- Carries 8.27 m of bare 0.25 mm resistance wire in one layer, turns apart, embedded in cement.
- Heat: 9 kJ in 12 s, every 4 minutes. The wire reaches about 400 °C.
- Datum: middle of the length.
- A metal cap goes on each end: 16 mm outside, 15 inside, with its rim 47 mm from the middle and the inner face of its floor at 52.5. The inside corner has a 1 mm radius. Each is pressed on and must stop at the right depth.
- The wire runs from the core onto the caps without a step.
- The caps shut both ends before the cement is poured.
- 8,000 a year.

The core must insulate at 400 °C, so it is steatite, extruded, cut and fired. The outside is 16 mm, flush with the caps. Firing can leave it 2% out, which is a step of 0.16 mm, so it is fired oversize and ground to 16. One turn is π × 16.25 = 51 mm, so the wire makes 162 turns over the 94 mm between the caps. That is one every 0.58 mm, with 0.33 mm between neighbours.

I make it a tube with a 10 mm bore. Each pulse heats the outside first, and a cold centre would be pulled apart. With a 3 mm wall I estimate 16 to 27 MPa at the bore, against about 45 that steatite bears; this needs a test.

The cap seats are ground deeper, to 15.08 mm, for 0.08 mm of interference; the bore stays as fired. Each ends in a shoulder at 47 mm, which sets the cap's depth, and starts with a 0.3 mm chamfer. The core is 103 long, so its ends stop 1 mm short of the caps' floors and clear their corner radius. Firing can leave the length 2% out too, and 1 mm more at each end would hold the caps off their shoulders, so it is cut long and its ends are ground to 103 after firing, before the chamfers.

CAD program (CadQuery, mm):

```python
"""Core."""

import cadquery as cq

CORE_L = 103
CORE_D = 16
CORE_CHAMFER = 0.3
CORE_BORE = 10  # the rods are hollow, so that a pulse warms their walls through
CAP_H, CAP_T, CAP_R, CAP_GRIP = 6, 0.5, 1, 0.08  # flush with the rod, pressed up to its shoulder
SEAT_D, CAP_Y = CORE_D - 2 * CAP_T + CAP_GRIP, CORE_L / 2 + CAP_R + CAP_T
WINDING_L = 2 * (CAP_Y - CAP_H)

core = (
    cq.Workplane("XY")
    .cylinder(CORE_L, SEAT_D / 2)
    .edges("%CIRCLE")
    .chamfer(CORE_CHAMFER)
    .union(cq.Workplane("XY").cylinder(WINDING_L, CORE_D / 2))
    .faces(">Z")
    .workplane(origin=(0, 0, 0))
    .hole(CORE_BORE)
)

result = core
```
